This is the silver outer body of a robotic mower. It floats on rubber posts to sense bumps and lifts. Datum: floor under the front axle's middle; x left, y rearward, z up, in mm.

- Post sockets below: (±138,−10,191) and (±144,300,209), flanges 3 thick, two 2.9 mm screws each at y ±14.
- Bumper, 3.9 mm screws from below: (±25,−170,143), (±112,−146,143), (±156,−120,164).
- Skirt, likewise: (±180,160,190), (±170,215,190), (±140,373,190).
- Lift stops, washers on 3.9 mm screws from below, each pulled down with 50 N: (±110,−104.5,146.5).
- Charging fins, 1.5 thick, at x ±57, through the bonnet; feet screwed at (45,−165,141.5) and (−69,−165,141.5).
- Sensor magnets 10 × 5 at (±88,150), undersides at z 234.
- A glued panel closes the top; its 3.9 mm pegs stand at (±60,155).
- A separate nose panel lies below a seam rising from z 137 at the middle.
- Tyres: 210 diameter, 37 wide, at x ±185.5; the inboard lugs fall away by 3 toward their shoulder. The axle rocks 3.1° each way, 10 mm at the wheel, and the body gives way 4 mm all round in a bump.
- Sun, rain, knocks. 30,000 yearly.

So many screws come from below that the shell has to carry its bosses in one piece, and 30,000 a year pays for the mould. I use ASA, because it stands sun and rain, and paint it silver.

The wall is 3 mm. Twenty-four bosses hang from it, each ending at its neighbour's height. Those for 3.9 mm screws are 8 mm across at the tip. The eight for the post sockets are 6 mm across. Holes 9 mm deep would do for their screws, but would leave the bosses solid from there to the wall, by up to 11 mm, and a 6 mm lump behind a 3 mm wall leaves a sink mark in the silver. Their holes therefore run on to the wall: 11 mm deep at (±138,−24), 20 at (±138,4), 16 at (±144,286) and 14 at (±144,314).

The top is open under the glued panel, which would leave the two flanks tied only at nose and tail. A strap 30 mm wide and 3 thick therefore crosses the opening. It also gives the magnets their pockets and the panel's pegs their holes, and the mould's sprue lands on it, out of sight.

The wheel openings have a radius of 111 mm, 6 more than the tyre. A tyre that the axle rocks up by 10 mm rises under the hollow fender: its inboard lugs then pass about 1.5 mm below the wall, and a bump from the side can use that up. Each fin passes a 2.2 mm slit in the floor of a shallow pocket. The front edge stays 0.2 mm above the seam, to leave a gap to the nose panel.

The model, in build123d:

```python
"""Shell."""

import math
from functools import cache
from build123d import *

def both(half):
    """Places or corners on the left, then their mirror images on the right."""
    return [*half, *((-p[0], *p[1:]) for p in reversed(half) if p[0])]


SHELL_WALL = 3.0
PILOT = 3.1
BOSS = 8.0
SMALL_PILOT = 2.3
SMALL_BOSS = 6.0
LEAST_DRAFT = 0.6
WHEEL_R = 105.0
LIFT = 8.0
ARCH_R, SHELL_FOOT_Z = 111.0, 125.0
SEAM = [(0, 137), (50, 137.5), (90, 138.5), (120, 141), (146, 151), (170, 166), (184, 176), (197, 182), (225, 187)]
NOSE_END = -72.0  # the seam runs out into the wheel arch
FIN_X, FIN_T, FIN_FOOT_Z = 57.0, 1.5, 140.0
FIN_SLOT, FIN_FLOOR = ((-188, 146), (-146, 170)), -2.6  # its two ends on the bonnet, y and z, and its floor
FIN_SCREWS = [(x - 12, -165) for x in (FIN_X, -FIN_X)]
BUMPER_WELLS = both([(25, -170, 143), (112, -146, 143), (156, -120, 164)])  # x, y and top
POSTS = both([(138, -10, 191), (144, 300, 209)])  # rubber posts that carry the floating top: x, y and their sockets' height
SOCKET_PITCH = 14.0
SOCKET_CORES = (20, 11, 14, 16, 14, 16, 20, 11)  # the bosses for the sockets' screws are cored up to the wall, against sink marks
LIFT_BOSSES = both([(110, -104.5)])
BRIDGE_Y, BRIDGE_Z = (140.0, 170.0), 254.5
MAGNETS, MAGNET_Z = both([(88, 150)]), 234.0  # bump and lift magnets
SKIRT_WELLS, SKIRT_WELL_Z = both([(180, 160), (170, 215), (140, 373)]), 190.0  # screwed up to the shell
SKIRT_CORES = (17, 23, 27, 27, 23, 17)  # the shell's bosses for them are cored up to its wall
PANEL_PEGS = both([(60, 155)])  # locate the panel on the shell's bridge
FLANGE_Z = 154.5
LIFT_STOP_Z = FLANGE_Z - LIFT
CUT = Mode.SUBTRACT
FRONT = Plane.XZ  # sketch in x and z, extruded toward the nose


def slope(degrees):
    return math.tan(math.radians(degrees))


def pairs(rows):
    return list(zip(rows, rows[1:]))


def oblong(x0, y0, x1, y1, r=0):
    return [(x0, y0, r), (x1, y0, r), (x1, y1, r), (x0, y1, r)]


def outline(corners, by=0.0, z=0.0):
    """A closed outline through corners (x, y, radius), anticlockwise, drawn inward by a distance."""
    spots, arcs = [Vector(c[0], c[1], z) for c in corners], []
    for k, corner in enumerate(corners):
        come, go = (spots[k] - spots[k - 1]).normalized(), (spots[(k + 1) % len(spots)] - spots[k]).normalized()
        turn = math.atan2(come.cross(go).Z, come.dot(go))
        left = Vector(0, 0, 1).cross(come + go).normalized()
        tip = spots[k] + left * (by / math.cos(turn / 2))
        r = max(corner[2] - by * math.copysign(1, turn), 0.3) if len(corner) > 2 and corner[2] else 0
        leg, rise = r * abs(math.tan(turn / 2)), math.copysign(r / math.cos(turn / 2) - r, turn)
        arcs.append((tip - come * leg, tip + left * rise, tip + go * leg) if r else (tip,))
    edges = []
    for arc, following in pairs([*arcs, arcs[0]]):
        edges += [Edge.make_three_point_arc(*arc)] if len(arc) > 1 else []
        edges.append(Edge.make_line(arc[-1], following[0]))
    return Wire(edges)


def flank(foot, head):
    """The drafted face between an outline's edge and the same edge further up: a plane, or a cone at a round corner."""
    if foot.geom_type == GeomType.LINE:
        return Face(Wire.make_polygon([foot @ 0, foot @ 1, head @ 1, head @ 0]))
    if math.dist(*((e.arc_center.X, e.arc_center.Y) for e in (foot, head))) > 1e-6:
        return Face.make_surface_from_curves(foot, head)
    way = (foot @ 0 - foot.arc_center).cross(foot % 0)
    return Face.revolve(Edge.make_line(foot @ 0, head @ 0), math.degrees(foot.length / foot.radius), Axis(foot.arc_center, way))


def Pad(corners, base, top, draft=1.0, by=0.0, on=Plane.XY, mode=Mode.ADD):
    """An outline extruded from base to top; it narrows toward top by its draft."""
    foot = outline(corners, by, base)
    if draft:
        head = outline(corners, by + abs(top - base) * slope(draft), top)
        solid = Solid(Shell([Face(foot), Face(head), *map(flank, foot.edges(), head.edges())]))
    else:
        solid = Solid.extrude(Face(foot), (0, 0, top - base))
    return BasePartObject(on.from_local_coords(solid), mode=mode)


def Turned(profile, on=Plane.XY, mode=Mode.ADD):
    """A profile of (radius, z, corner radius) revolved about the plane's normal."""
    solid = Solid.revolve(Plane.XZ.from_local_coords(Face(outline(profile))), 360, Axis.Z)
    return BasePartObject(on.from_local_coords(solid), mode=mode)


def Boss(d, root, tip, draft=1.0, on=Plane.XY, mode=Mode.ADD):
    """A round boss, d across at its tip, that widens toward its root by its draft."""
    return Turned([(0, root), (d / 2 + abs(tip - root) * slope(draft), root), (d / 2, tip), (0, tip)], on, mode)


def Bore(d, mouth, end, lead=0.0, draft=0.0, on=Plane.XY):
    """A hole from its mouth to its end, d across there, with a lead-in chamfer and draft if given."""
    way, r = math.copysign(1, end - mouth), d / 2 + abs(end - mouth) * slope(draft)
    lip = [(r + lead, mouth), (r, mouth + way * lead)] if lead else [(r, mouth)]
    return Turned([(0, mouth), *lip, (d / 2, end), (0, end)], on, CUT)


def Pilot(mouth, end, small=False):
    """The drafted hole for a thread-forming screw."""
    d = (SMALL_PILOT if small else PILOT) + 0.1 - 2 * abs(end - mouth) * slope(LEAST_DRAFT)
    return Bore(d, mouth, end, 0.3 if small else 0.4, LEAST_DRAFT)


PANEL_LINE = [(0, -139, 176), (32, -137, 177), (55, -132, 179), (72, -124, 181), (84, -112, 185), (93, -94, 193),
              (98, -68, 204), (101, -35, 216), (104, 2, 227), (107, 48, 238), (109, 106, 247), (108, 170, 251),
              (105, 240, 251), (99, 310, 248), (92, 360, 244), (76, 384, 243), (42, 399, 244), (0, 404, 244)]
SPINE_LINE = [(0, -178, 155), (44, -175, 155), (77, -169, 155), (97, -159, 156), (105, -140, 165), (109, -112, 177),
              (114, -78, 192), (120, -38, 208), (125, 2, 221), (127, 47, 232), (129, 106, 241), (130, 170, 245),
              (127, 240, 245), (121, 312, 242), (112, 368, 238), (91, 398, 237), (50, 415, 238), (0, 420, 238)]
VALLEY_LINE = [(0, -189, 149), (47, -186, 149), (83, -178, 150), (105, -167, 151), (116, -146, 160), (124, -115, 173),
               (134, -80, 186), (141, -40, 203), (146, 1, 214), (150, 46, 223), (152, 106, 228), (149, 170, 235),
               (144, 240, 236), (136, 313, 235), (123, 372, 233), (99, 405, 232), (54, 423, 233), (0, 428, 233)]
FENDER_LINE = [(0, -199, 142), (50, -195, 142), (88, -185, 143), (112, -174, 146), (130, -158, 157), (151, -131, 177),
               (171, -94, 200), (184, -46, 222), (187, 0, 229), (184, 46, 227), (174, 106, 220), (168, 172, 222),
               (160, 240, 225), (149, 315, 226), (135, 376, 226), (107, 412, 225), (58, 430, 226), (0, 435, 226)]
BELT_LINE = [(0, -202, 136), (51, -198, 136), (91, -188, 137), (119, -172, 139), (143, -153, 147), (171, -123, 166),
             (194, -90, 187), (200, -48, 211), (200, 0, 224), (199, 46, 218), (199, 106, 199), (188, 172, 205),
             (176, 240, 210), (161, 316, 214), (144, 380, 215), (113, 418, 215), (62, 437, 215), (0, 442, 215)]
FACET_LINE = [(0, -202, 130), (52, -198, 130), (93, -188, 130), (123, -171, 131), (152, -152, 133), (182, -124, 143),
              (207, -90, 170), (209, -50, 205), (209, 0, 219), (209, 48, 208), (208, 106, 150), (195, 172, 149),
              (184, 240, 153), (171, 318, 157), (153, 383, 160), (120, 424, 160), (66, 443, 160), (0, 448, 160)]
LIP_LINE = [(0, -201, 123), (52, -197, 123), (94, -187, 123), (125, -171, 124), (155, -153, 125), (187, -127, 128),
            (210, -93, 135), (211, -50, 150), (211, 0, 155), (211, 50, 150), (210, 106, 139), (199, 172, 140),
            (189, 240, 141), (176, 318, 143), (159, 385, 143), (124, 428, 143), (68, 448, 143), (0, 453, 143)]
FOOT_PLAN = [(0, -199), (52, -195), (94, -185), (126, -170), (157, -155), (190, -129), (212, -94), (213, -50), (213, 0),
             (213, 50), (212, 106), (201, 172), (191, 240), (178, 318), (161, 386), (126, 430), (69, 450), (0, 455)]
TUCK = 14  # the skin runs on so far under the top panel, before the shell's opening is cut
SKIN_FOOT = 112  # the skin runs down to here; the pieces are trimmed above it
CROWNED = (1, 2, 3)  # the bands over the shoulders and wheel arches
CREASES = [(), range(5, 18), range(4, 10), range(0, 10), range(10, 18), range(10, 18), range(10, 18), ()]
STATIONS = [0, 45, 80, 105, 131, 166, 207, 252, 296, 343, 404, 470, 539, 613, 673, 721, 775, 831]  # mm along a line


def line(points, along):
    """A smooth half line that crosses the centre plane squarely."""
    return Edge.make_spline([Vector(p) for p in points], [Vector(1, 0, 0), Vector(-1, 0, 0)], parameters=along, scale=False)


def hull(bands, along=STATIONS):
    """A symmetric solid: each band of lines is lofted, and the first and last lines, both level, are capped."""
    sides = [Shell.make_loft([Wire([line(row, along)]) for row in band]).face() for band in bands]
    rims = [line(row, along) for row in (bands[0][0], bands[-1][-1])]
    caps = [Face(Wire([rim, rim.mirror(Plane.YZ)])) for rim in rims]
    return Solid(Shell(sides + [side.mirror(Plane.YZ) for side in sides] + caps))


def heading(row, k):
    """The direction of a line at its station k."""
    if k in (0, len(row) - 1):
        return Vector(-1 if k else 1, 0, 0)
    here = Vector(row[k])
    return ((Vector(row[k + 1]) - here).normalized() + (here - Vector(row[k - 1])).normalized()).normalized()


def inset(row, by, rise=0.0, z=None):
    """A line moved inward in plan, and raised or laid level at z."""
    moved = [Vector(p) + Vector(0, 0, 1).cross(heading(row, k)).normalized() * by for k, p in enumerate(row)]
    return [Vector(p.X, p.Y, p.Z + rise if z is None else z) for p in moved]


def tucked(by, rise=0.0):
    """The panel's line, carried on inward along the shell's slope."""
    return [Vector(p) + (Vector(p) - Vector(q)).normalized() * by + Vector(0, 0, rise) for p, q in zip(PANEL_LINE, SPINE_LINE)]


@cache
def skin_bands(depth):
    """The skin, depth below its outside, as crowned bands between its character lines."""
    rows = [tucked(TUCK), SPINE_LINE, VALLEY_LINE, FENDER_LINE, BELT_LINE, FACET_LINE, LIP_LINE, inset(FOOT_PLAN, 0, z=SKIN_FOOT)]
    rows = [[Vector(p) for p in row] for row in rows]
    lines, crowns = [[] for _ in rows], [[] for _ in rows[1:]]
    for k in range(len(STATIONS)):
        normals = [(b[k] - a[k]).cross(heading(a, k) + heading(b, k)).normalized() for a, b in pairs(rows)]
        beside = list(zip([normals[0], *normals], [*normals, normals[-1]]))
        across = [rows[min(i + 1, len(rows) - 1)][k] - rows[max(i - 1, 0)][k] for i in range(len(rows))]
        turns = [0 if k in CREASES[i] else (b - a).dot(across[i].normalized()) / 2 for i, (a, b) in enumerate(beside)]
        for i, (a, b) in enumerate(beside):
            lines[i].append(rows[i][k] - (a + b) * (depth / (1 + a.dot(b))))
        for i, normal in enumerate(normals):
            bulge = (rows[i + 1][k] - rows[i][k]).length * (turns[i] + turns[i + 1]) / 8
            crowns[i].append((lines[i][k] + lines[i + 1][k]) / 2 + normal * bulge)
    lines[-1] = inset(FOOT_PLAN, depth, z=SKIN_FOOT - depth)
    return [(a, crowns[i], b) if i in CROWNED else (a, b) for i, (a, b) in enumerate(pairs(lines))]


@cache
def skin(depth=0.0):
    """The whole body as one solid; the middle of its top lies under the top panel."""
    bands = skin_bands(depth)
    middle = [Vector(p[0] / 4, 130 + (p[1] - 130) * 0.6, 215 - depth) for p in PANEL_LINE]
    return hull([(middle, bands[0][0]), *bands])


def front_band(upper, lower, grow=0.0, draft=0.0):
    """What lies between two symmetric curves (x, z), seen from the front, from the nose back to the wheel arches.
    With a draft it narrows forward from the line of the nose."""
    def section(y):
        curves = [Edge.make_spline([Vector(x, y, z + side * (grow + (y + 197 - x * x / 400) * slope(draft))) for x, z in both(half[::-1])])
                  for half, side in ((upper, 1), (lower, -1))]
        return Wire(curves + [Edge.make_line(curves[0] @ k, curves[1] @ k) for k in (0, 1)])

    return Solid.make_loft([section(-230), section(NOSE_END)], True) if draft else Solid.extrude(Face(section(-260)), (0, 260 + NOSE_END, 0))


def below_seam(gap=0.0, draft=0.0):
    return front_band(SEAM, [(0, 100), (SEAM[-1][0], 100)], gap, draft)


def arches(grow=0.0):
    """The openings for the two front wheels."""
    return [Solid.make_cylinder(ARCH_R + grow, 90, Plane((x, 0, WHEEL_R), z_dir=(x, 0, 0))) for x in (180, -180)]


def fin_plane(x, rise):
    """The bonnet's slope at a charging fin, so much above the surface."""
    (y0, z0), (y1, z1) = FIN_SLOT
    return Plane((x, (y0 + y1) / 2, (z0 + z1) / 2 + rise), (1, 0, 0), (0, z0 - z1, y1 - y0))


def fin_oval():
    half = math.dist(*FIN_SLOT) / 2
    return oblong(-5.8, -half, 5.8, half, 5.5)


def fin_pocket(x, grow, top, bottom):
    """A slot on the bonnet's slope, between two heights above it."""
    wires = [fin_plane(x, rise).from_local_coords(outline(fin_oval(), by)) for rise, by in ((bottom, 0.4 - grow), (top, -grow))]
    return Solid.make_loft(wires, ruled=True)


def socket_screws():
    return [(x, y + s * SOCKET_PITCH, z) for x, y, z in POSTS for s in (1, -1)]


def shell_opening():
    return hull([(inset(PANEL_LINE, 11, z=165), inset(PANEL_LINE, 2, z=262))])


def bridge(thick, drop=0.0):
    """The section of the strap that ties the shell's flanks together under the top panel."""
    top = both([(108, BRIDGE_Z - 5.6 - drop), (30, BRIDGE_Z - drop)])
    return top + [(x, z - thick) for x, z in reversed(top)]


with BuildPart() as bosses:
    for x, y, z, cored in [*((*well, 13) for well in BUMPER_WELLS), *((x, y, LIFT_STOP_Z, 29) for x, y in LIFT_BOSSES),
                           *((x, y, SKIRT_WELL_Z, cored) for (x, y), cored in zip(SKIRT_WELLS, SKIRT_CORES))]:
        with Locations((x, y)):
            Boss(BOSS, z + 60, z, LEAST_DRAFT)
            Pilot(z, z + cored)
    with Locations(FIN_SCREWS):
        Boss(BOSS, 170, FIN_FOOT_Z + FIN_T)
        Pilot(FIN_FOOT_Z + FIN_T, 157)
    for (x, y, z), cored in zip(socket_screws(), SOCKET_CORES):
        with Locations((x, y)):
            Boss(SMALL_BOSS, 245, z + 3, 0.5)
            Pilot(z + 3, z + 3 + cored, small=True)
    for x in (FIN_X, -FIN_X):
        add(fin_pocket(x, 2.5, 0, -5.5))
with BuildPart() as room:
    add(skin(SHELL_WALL))
    add(bosses.part, mode=CUT)
with BuildPart() as shell:
    add(skin())
    add(room.part, mode=CUT)
    add([shell_opening(), below_seam(0.2), *arches()], mode=CUT)
    Pad(oblong(-230, 0, 230, 480), 100, SHELL_FOOT_Z, 0, mode=CUT)
    for x in (FIN_X, -FIN_X):
        add(fin_pocket(x, 0, 6, FIN_FLOOR), mode=CUT)
        Pad(oblong(x - 1.1, -183, x + 1.1, -150), 180, 135, 0, mode=CUT)
    Pad(bridge(SHELL_WALL), -BRIDGE_Y[0], -BRIDGE_Y[1], 0, on=FRONT)
    with Locations(MAGNETS):
        Boss(13.5, BRIDGE_Z - 5.8, MAGNET_Z)
        Bore(10.2, MAGNET_Z, MAGNET_Z + 5, 0.3, LEAST_DRAFT)
        Bore(8.5, MAGNET_Z, BRIDGE_Z - 7.2, draft=LEAST_DRAFT)
    with Locations(PANEL_PEGS):
        Bore(4.3, BRIDGE_Z, BRIDGE_Z - 6)

result = shell.part
```
